A pair of these hangs a lifting stop between the rollers of a conveyor, one on each side of its air cylinder. Heights count from the top of the frame's cross tubes, lengths from the bed's middle. The tubes lie at −255, 255 and 551 mm, and M6 screws come up through them. The cylinder's centre is at 355 mm; its side has four M8 threads, 40 mm apart along the bed, at −35 and −85 mm. The stop's blade, 24 mm thick, crosses overhead and sinks to 0 mm. Rollers pass 45 mm up. Two cross bars with switches are screwed on top with M6, at −177 and 250 mm, 40 mm up. A driven cabinet pushes the blade with 235 N, about 190 mm above the cylinder's screws. Eighty a year.

Tubes, cylinder and cross bars all meet this part at different heights, yet in one upright plane. One laser-cut plate can therefore replace a welded bracket: S235, 16 mm thick, drilled and tapped in a jig, then blackened.

The rail is 40 mm high, which carries the cross bars at their level and stays 5 mm under the rollers. Around the cylinder it dips 100 mm below the tubes' top, in a belly 110 mm wide, to reach all four M8 screws. Above the belly, a notch 32 mm wide lets the blade sink, with 4 mm each side and 6 mm beneath.

The push gives 235 × 0.19 / 2 = 22 N m for each rail. Of this, 22 × 141 / 296 = 10 N m reach the 40 mm high part beyond the belly, where the stress is about 2.5 MPa. Under the notch 94 mm of height remain. The thickness comes from the M6 threads in both edges, which keep 5 mm of metal each side.

CAD program (build123d, mm):

```python
"""Stop rail, drawn lying flat: x runs along the bed from its middle, y up from the tubes' top, z through the plate."""

from collections import namedtuple
from itertools import accumulate
from build123d import *

WAYS = {"+X": (1, 0, 0), "-X": (-1, 0, 0), "+Y": (0, 1, 0), "-Y": (0, -1, 0), "+Z": (0, 0, 1), "-Z": (0, 0, -1)}
LOW, HIGH = (Align.CENTER, Align.CENTER, Align.MIN), (Align.CENTER, Align.CENTER, Align.MAX)
HERE = Location()


def at(x=0, y=0, z=0, way="+Z"):
    """A place on a face; its own z points out of the metal, along way."""
    return Plane((x, y, z), x_dir=(0, 1, 0) if "X" in way else (1, 0, 0), z_dir=WAYS[way]).location


def corners(place, width, height):
    return [place * Pos(i * width / 2, j * height / 2) for i in (-1, 1) for j in (-1, 1)]


def moved(to, places):
    return [to * place for place in places]


PITCH = {3: 0.5, 4: 0.7, 5: 0.8, 6: 1, 8: 1.25, 10: 1.5, 12: 1.75, 16: 2}
TAP_DRILL = {3: 2.5, 4: 3.3, 5: 4.2, 6: 5, 8: 6.8, 10: 8.5, 12: 10.2, 16: 14}
CLEAR = {3: 3.4, 4: 4.5, 5: 5.5, 6: 6.6, 8: 9, 10: 11, 12: 13.5, 16: 18}
FLAT_HEAD = {6: 13.44}  # ISO 10642
LEAD_IN = 0.5  # chamfer of every spigot, seat and shaft end
STOCK = 3  # machining allowance on castings
RUN_OUT = 3  # pitches of drilled hole beyond a blind thread
Facing = namedtuple("Facing", "place width height stock", defaults=(STOCK,))
Bore = namedtuple("Bore", "place d depth cored fit", defaults=(0, False))
Pocket = namedtuple("Pocket", "place width height radius depth")
Undercut = namedtuple("Undercut", "place outside d width")  # the back of a flange
Drilled = namedtuple("Drilled", "places d depth")
Gauged = namedtuple("Gauged", "places d depth")  # blind and reamed, for a gauge pin
Countersunk = namedtuple("Countersunk", "places m depth")
Tapped = namedtuple("Tapped", "places m depth through fine", defaults=(False, 0))  # fine: the pitch, where it isn't the coarse one


def thread_of(f):
    """The tap drill and the pitch of a tapped hole."""
    return (f.m - f.fine, f.fine) if f.fine else (TAP_DRILL[f.m], PITCH[f.m])


def machine(*features):
    """Cuts the features from the piece that is being built."""
    for f in features:
        if isinstance(f, Facing):
            with Locations(f.place):
                Box(f.width, f.height, f.stock + 1, align=LOW, mode=Mode.SUBTRACT)
        elif isinstance(f, Bore):
            edge = LEAD_IN if f.fit else 0.0
            wall = [(f.d + 2 * edge, 0), (f.d, -edge)] if f.fit else [(f.d, 0)]
            add(f.place * spun([(0, 0), *wall, (f.d, -f.depth), (0, -f.depth)]), mode=Mode.SUBTRACT)
        elif isinstance(f, Pocket):
            with BuildSketch(f.place) as mouth:
                RectangleRounded(f.width, f.height, f.radius)
            extrude(mouth.sketch, -f.depth, mode=Mode.SUBTRACT)
        elif isinstance(f, Undercut):
            add(f.place * spun([(f.d, 0), (f.outside + 2, 0), (f.outside + 2, -f.width), (f.d, -f.width)]), mode=Mode.SUBTRACT)
        elif isinstance(f, Tapped):
            core, pitch = thread_of(f)
            end = f.depth + RUN_OUT * pitch
            floor = [(0, -f.depth)] if f.through else [(core, -f.depth), (core, -end), (0, -end)]
            with Locations(*f.places):
                add(spun([(0, 0), (f.m, 0), (f.m, -f.depth), *floor]), mode=Mode.SUBTRACT)
        elif isinstance(f, Gauged):
            with Locations(*f.places):
                add(spun([(0, 0), (f.d, 0), (f.d, -f.depth), (0, -f.depth - 0.3 * f.d)]), mode=Mode.SUBTRACT)
        elif isinstance(f, Countersunk):
            mouth, hole = FLAT_HEAD[f.m], CLEAR[f.m]
            with Locations(*f.places):
                add(spun([(0, 0), (mouth, 0), (hole, (hole - mouth) / 2), (hole, -f.depth), (0, -f.depth)]), mode=Mode.SUBTRACT)
        else:
            with Locations(*f.places):
                Cylinder(f.d / 2, f.depth, align=HIGH, mode=Mode.SUBTRACT)


def spun(outline):
    """A solid of revolution about z, from (diameter, z) corners."""
    with BuildPart() as solid:
        with BuildSketch(Plane.XZ) as half:
            Polygon(*[(d / 2, z) for d, z in outline], align=None)
        revolve(half.sketch, Axis.Z)
    return solid.part


def outline(place, points, radius=0):
    """A polygon with rounded corners."""
    area = sum(a[0] * b[1] - a[1] * b[0] for a, b in zip(points, [*points[1:], points[0]]))
    with BuildSketch() as sketch:
        Polygon(*(points if area > 0 else points[::-1]), align=None)
        if radius:
            fillet(sketch.vertices(), radius)
    return place * sketch.sketch


TUBE = 40
FRAME_TOP = 485
ROLLER_PITCH, WIDE_GAP = 88.7, 126.8  # 7 and 10 pitches of 08B chain, less 0.2 for slack
ROLLER_RUNS = (6, 8, 6, 9)  # rollers between the wide gaps, from the middle out
HALF_X = [ROLLER_PITCH * (k + 0.5) + (WIDE_GAP - ROLLER_PITCH) * sum(k >= n for n in accumulate(ROLLER_RUNS)) for k in range(sum(ROLLER_RUNS))]
SCREW_X, GUIDE_X, ENTRY_X = [HALF_X[n - 1] + WIDE_GAP / 2 for n in list(accumulate(ROLLER_RUNS))[:-1]]
WINDOW_X = 255
GATE_X = (HALF_X[3] + HALF_X[4]) / 2
GATE_TOP = 468
GATE_BAR = (24, 300, 100)
STOP_RAIL_T, STOP_RAIL_H, STOP_RAIL_XS, BELLY = 16, 40, (-WINDOW_X, WINDOW_X, SCREW_X), (110, 100)  # the stop's two rails lie across three tubes, and dip under the blade to hold the cylinder
GATE_BOLTS = corners(Pos(0, -43), 40, 50)
TIE_XS = (-177, 250)
STOP_RAIL_CUTS = [Tapped([at(x, 0, STOP_RAIL_T / 2, "-Y") for x in STOP_RAIL_XS], 6, 15), Tapped([at(x, STOP_RAIL_H, STOP_RAIL_T / 2, "+Y") for x in TIE_XS], 6, 12),
                  Drilled(moved(Pos(GATE_X, GATE_TOP - FRAME_TOP, STOP_RAIL_T), GATE_BOLTS), CLEAR[8], STOP_RAIL_T)]


def stop_rail_outline():
    first, last, (width, depth) = STOP_RAIL_XS[0] - TUBE / 2, STOP_RAIL_XS[-1] + TUBE / 2, BELLY
    dip = lambda half, top, bottom: [(GATE_X - half, top), (GATE_X - half, bottom), (GATE_X + half, bottom), (GATE_X + half, top)]
    return outline(HERE, [(first, 0), *dip(width / 2, 0, -depth), (last, 0), (last, STOP_RAIL_H), *dip(GATE_BAR[0] / 2 + 4, STOP_RAIL_H, -6)[::-1], (first, STOP_RAIL_H)], 5)


sketch = stop_rail_outline()
thickness = STOP_RAIL_T
cuts = STOP_RAIL_CUTS

with BuildPart() as piece:
    extrude(sketch, thickness)
    machine(*cuts)

result = piece.part
```
